This part joins a folding drone arm to its hinge. Datum: x out along the arm, y toward the pin's side, z along the pin.

- Arm tube: 50 mm outside, starting at x 38.
- Fork on the frame: 44 mm high inside, ending at x 24, with a back rounded to 30 mm radius on the −y side, open toward +y.
- Pin: 12 mm, at x −36, y 17, in two bushes 14 mm outside, 15 long, with 1 mm flanges.
- Lock collar: 72.1 mm bore, from x −7.5 to 23.5. Shut, it must press the part firmly, and wear must be adjustable. An M8 x 1 sensor at x 8 looks at it.
- Leads of 8, 8, 5 and 3 mm pass through the joint and mustn't be pinched.

The rotor lifts up to 746 N at x 830. The arm folds by up to 129°. Left arms use the same part upside down. We need 12,000 a year.

About 746 N x 866 mm = 646 N m reaches the pin. I estimate 350 MPa at its eye, to be tested, so the part is forged solid in 7075-T6 and then milled. It is symmetrical about the dies' parting at z = 0, which lets it serve left arms upside down.

The tongue is 41.8 mm high: with two bush flanges it has 0.2 mm of play in the fork. From x 9 to 11.7 it steps up to 43.9 mm, a land that bears on the fork and shares the bending. A round step leads it in.

The leads pass beside the pin in a tunnel 21.5 x 29 mm, with 6.4 mm of metal above and below. Farther out it widens to 38.5 mm.

Two ribs, milled to a diameter of 72.02 mm, meet the collar. An M6 thread opposite takes a stop screw that sets the pressure. The tube is bonded 67 mm deep in a 50.1 mm bore, with an M5 thread on each side for cross bolts.

The model, in FreeCAD:

```python
"""Arm knuckle. A hollow tongue on the tube's sleeve; the leads pass through it, beside the pin, and wind round its boss."""

import math
import FreeCAD as App
import Part
from FreeCAD import Vector

LEAD_IN = 0.5
TUBE_D = 50
TUBE_SEAT = 38
FOLD_DRAFT, FOLD_STOCK, FOLD_EDGE, FOLD_FILLET = 3, 1.5, 2, 3  # of the forging
ROOT_L = 80
ROOT_D = 70
JOURNAL = (-8, 24)
JOURNAL_D = 72
FORK_H = 44
PIN_AT = (-36, 17)
BUSH_D = 14
TONGUE_BACK, TONGUE_H, TONGUE_R, TONGUE_RAKE, HEEL_Y = 25.5, FORK_H - 2.2, 12.5, 75, 1
TUNNEL_Y, TUNNEL_H, TUNNEL_R, TUNNEL_STEP = (-17, 21.5), 29, 10.5, 0
LAND_H, STEP_X, STEP_R = FORK_H - 0.1, 13, 4  # the tongue bears on the pin, and beyond this step on a land in the fork
PAD_RIBS, PAD_H, RIB_D, STOP_X = ((-6.5, -0.5), (16.5, 22.5)), 30, JOURNAL_D + 0.02, 8
SLEEVE_D, SLEEVE, TUBE_BOLT_X, TUBE_BOLT_R, TUBE_BOSS = 58, (32, 105), 62, 33, 11
TONGUE_FACES = ((LAND_H, SLEEVE[0]), (TONGUE_H, STEP_X))  # height, end
SENSOR_X = 8
SENSOR_D = 8
ORIGIN = Vector(0, 0, 0)
UP, DOWN = Vector(0, 0, 1), Vector(0, 0, -1)
EAST = Vector(1, 0, 0)
NORTH = Vector(0, 1, 0)
SOUTH = Vector(0, -1, 0)


def outline(corners, inset=0, z=0):
    """A polygon of corners (x, y, r), counterclockwise, each rounded to its r; the inset moves its sides inwards."""
    points = [Vector(x, y, z) for x, y, r in corners]
    bends = []
    for i, (x, y, r) in enumerate(corners):
        p = points[i]
        u = (p - points[i - 1]).normalize()
        v = (points[(i + 1) % len(points)] - p).normalize()
        half = u.getAngle(v) / 2
        p = p + Vector(-u.y - v.y, u.x + v.x, 0) * (inset / (1 + u.dot(v)))
        if r:
            r = r - inset if u.cross(v).z > 0 else r + inset
        run = r * math.tan(half)
        middle = p + (v - u).normalize() * (r / math.cos(half) - r)
        bends.append((r, p - u * run, middle, p + v * run))
    edges = []
    for i, (r, start, middle, end) in enumerate(bends):
        if r:
            edges.append(Part.Arc(start, middle, end).toShape())
        edges.append(Part.LineSegment(end, bends[(i + 1) % len(bends)][1]).toShape())
    return Part.Wire(edges)


def panel(x, y, r=0):
    return [(x[0], y[0], r), (x[1], y[0], r), (x[1], y[1], r), (x[0], y[1], r)]


def lean(run, angle):
    return run * math.tan(math.radians(angle))


def drafted(corners, high):
    """One half of a forging whose dies part at z = 0: its sides lean in from there."""
    return Part.makeLoft([outline(corners), outline(corners, lean(high, FOLD_DRAFT), high)], True, True)


def both_sides(half):
    return half.fuse(half.mirror(ORIGIN, UP)).removeSplitter()


def turned(corners):
    return Part.Face(outline(corners)).revolve(ORIGIN, EAST, 360)


def forged_boss(d, high, x):
    """On both sides of the parting, d across where it is milled off at that height."""
    return both_sides(Part.makeCone(d / 2 + lean(high, FOLD_DRAFT), d / 2 - lean(FOLD_STOCK, FOLD_DRAFT),
                                    high + FOLD_STOCK, Vector(x, 0, 0)))


def tongue_plan():
    px, y0, y1 = PIN_AT[0], -TONGUE_BACK - 1, PIN_AT[1] + TONGUE_R
    tail = px - lean(TONGUE_R, 45 + TONGUE_RAKE / 2)
    heel = tail + lean(y1 - HEEL_Y, TONGUE_RAKE)
    return [(TUBE_SEAT + 2, y0, 0), (TUBE_SEAT + 2, y1, 0), (tail, y1, TONGUE_R), (heel, HEEL_Y, 6), (heel, y0, 6)]


def forged_sleeve():
    (near, far), r = SLEEVE, SLEEVE_D / 2
    sleeve = turned([(near - 8, 0, 0), (near - 8, r - 10, 0), (near + 3.5, r + 1.5, FOLD_EDGE),
                     (TUBE_SEAT + 2, r + 1.5, FOLD_EDGE), (TUBE_SEAT + 8, r, FOLD_EDGE), (2 * far, r, 0), (2 * far, 0, 0)])
    tip = far + FOLD_STOCK + lean(r, FOLD_DRAFT)
    side = tip - lean(ROOT_D, FOLD_DRAFT)
    dies = Part.Face(Part.makePolygon([Vector(x, -ROOT_D, z) for x, z in (
        (0, -ROOT_D), (side, -ROOT_D), (tip, 0), (side, ROOT_D), (0, ROOT_D), (0, -ROOT_D))]))
    sleeve = sleeve.common(dies.extrude(Vector(0, 2 * ROOT_D, 0)))
    sleeve = sleeve.makeFillet(FOLD_EDGE, [e for e in sleeve.Edges if type(e.Curve) == Part.Ellipse])
    sleeve = sleeve.fuse(forged_boss(TUBE_BOSS, TUBE_BOLT_R, TUBE_BOLT_X)).removeSplitter()
    foot = [e for e in sleeve.Edges
            if abs(e.CenterOfMass.x - TUBE_BOLT_X) < TUBE_BOSS and r - 1 < abs(e.CenterOfMass.z) < r + 0.1]
    return sleeve.makeFillet(FOLD_EDGE, foot)


def forged_rib(x):
    rib = drafted([(x[0], 0, 0), (x[1], 0, 0), (x[1], RIB_D / 2 + FOLD_STOCK, 2.9), (x[0], RIB_D / 2 + FOLD_STOCK, 2.9)],
                  PAD_H / 2)
    rim = [e for e in rib.Edges if e.CenterOfMass.z > PAD_H / 2 - 0.01 and e.CenterOfMass.y > 2]
    return both_sides(rib.makeFillet(FOLD_EDGE, rim))


def knuckle_forging():
    """As it leaves the dies: solid, with stock on the sleeve's end and bosses, on the tongue's faces and on its ribs."""
    (near, far), r, waist = SLEEVE, SLEEVE_D / 2, JOURNAL[0] - 4
    knuckle = drafted(tongue_plan(), LAND_H / 2 + FOLD_STOCK)
    # its back is rounded like the fork's
    back = Part.makeBox(2 * ROOT_L, ROOT_D, ROOT_D, Vector(-ROOT_L, -ROOT_D, 0))
    knuckle = knuckle.cut(back.cut(Part.makeCylinder(TONGUE_BACK, 2 * ROOT_L, Vector(-ROOT_L, 0, 0), EAST)))
    # and its front to clear the collar
    knuckle = knuckle.cut(turned([(waist - 20, ROOT_D, 0), (waist - 20, r + 11, 0), (waist, r, FOLD_FILLET),
                                  (far, r, 0), (far, ROOT_D, 0)]))
    knuckle = both_sides(knuckle)
    for x in PAD_RIBS:
        knuckle = knuckle.fuse(forged_rib(x)).removeSplitter()
        foot = [e for e in knuckle.Edges
                if all(x[0] - 0.01 < v.X < x[1] + 0.01 and abs(math.hypot(v.Y, v.Z) - r) < 0.01 for v in e.Vertexes)]
        knuckle = knuckle.makeFillet(FOLD_EDGE, foot)
    knuckle = knuckle.fuse(forged_sleeve()).removeSplitter()
    # the arcs where the tongue's round back and front run into the sleeve's cone
    arcs = [e for e in knuckle.Edges
            if type(e.Curve) == Part.Circle and near - 2 < e.Vertexes[0].X < near + 2.5
            and near - 2 < e.CenterOfMass.x < near + 2.5]
    return knuckle.makeFillet(FOLD_EDGE, arcs)


def hole(d, depth, place, out):
    """Sunk from this place, against the way out."""
    return Part.makeCylinder(d / 2, depth, place, out * -1)


def lead_in(d, place, out, size=LEAD_IN):
    return Part.makeCone(d / 2 + size, d / 2, size, place, out * -1)


def tunnel(y, length):
    face = Part.Face(outline(panel(y, (-TUNNEL_H / 2, TUNNEL_H / 2), TUNNEL_R)))
    face.Placement = App.Placement(Vector(TUNNEL_STEP, 0, 0), App.Rotation(Vector(1, 1, 1), 120))
    return face.extrude(Vector(length, 0, 0))


far = SLEEVE[1]
mouth = Vector(far, 0, 0)
cuts = [
    Part.makeBox(ROOT_L, 2 * ROOT_D, 2 * ROOT_D, Vector(far, -ROOT_D, -ROOT_D)),
    hole(TUBE_D + 0.1, far - TUBE_SEAT, mouth, EAST),
    lead_in(TUBE_D + 0.1, mouth, EAST),
]
for high, end in TONGUE_FACES:  # the round step between its faces leads the land into the fork
    face = Part.Face(outline(panel((-ROOT_L, end), (high / 2, ROOT_D), STEP_R)))
    face.Placement = App.Placement(Vector(0, ROOT_D, 0), App.Rotation(Vector(1, 0, 0), 90))
    milled = face.extrude(Vector(0, -2 * ROOT_D, 0))
    cuts += [milled, milled.mirror(ORIGIN, UP)]

journal_at, journal_l = Vector(JOURNAL[0], 0, 0), JOURNAL[1] - JOURNAL[0]
cuts.append(Part.makeCylinder(ROOT_D, journal_l, journal_at, EAST).cut(
    Part.makeCylinder(RIB_D / 2, journal_l, journal_at, EAST)))
cuts.append(tunnel(TUNNEL_Y, far))
cuts.append(tunnel((TUNNEL_Y[0], PIN_AT[1] - TONGUE_R), -ROOT_L))

cuts.append(hole(BUSH_D, TONGUE_H, Vector(PIN_AT[0], PIN_AT[1], TONGUE_H / 2), UP))
for way in (UP, DOWN):
    cuts.append(lead_in(BUSH_D, Vector(PIN_AT[0], PIN_AT[1], 0) + way * (TONGUE_H / 2), way))
for way in (UP, DOWN):
    boss = Vector(TUBE_BOLT_X, 0, 0) + way * TUBE_BOLT_R
    cuts.append(Part.makeCylinder(TUBE_BOSS / 2 + 1, FOLD_STOCK + 1, boss, way))
    cuts.append(hole(5, TUBE_BOLT_R, boss, way))
cuts.append(hole(SENSOR_D, JOURNAL_D / 2, Vector(SENSOR_X, JOURNAL_D / 2, 0), NORTH))
cuts.append(hole(6, TONGUE_BACK, Vector(STOP_X, -TONGUE_BACK, 0), SOUTH))

knuckle = knuckle_forging()
for cutter in cuts:
    knuckle = knuckle.cut(cutter)

result = knuckle.removeSplitter()
Part.show(result)
```
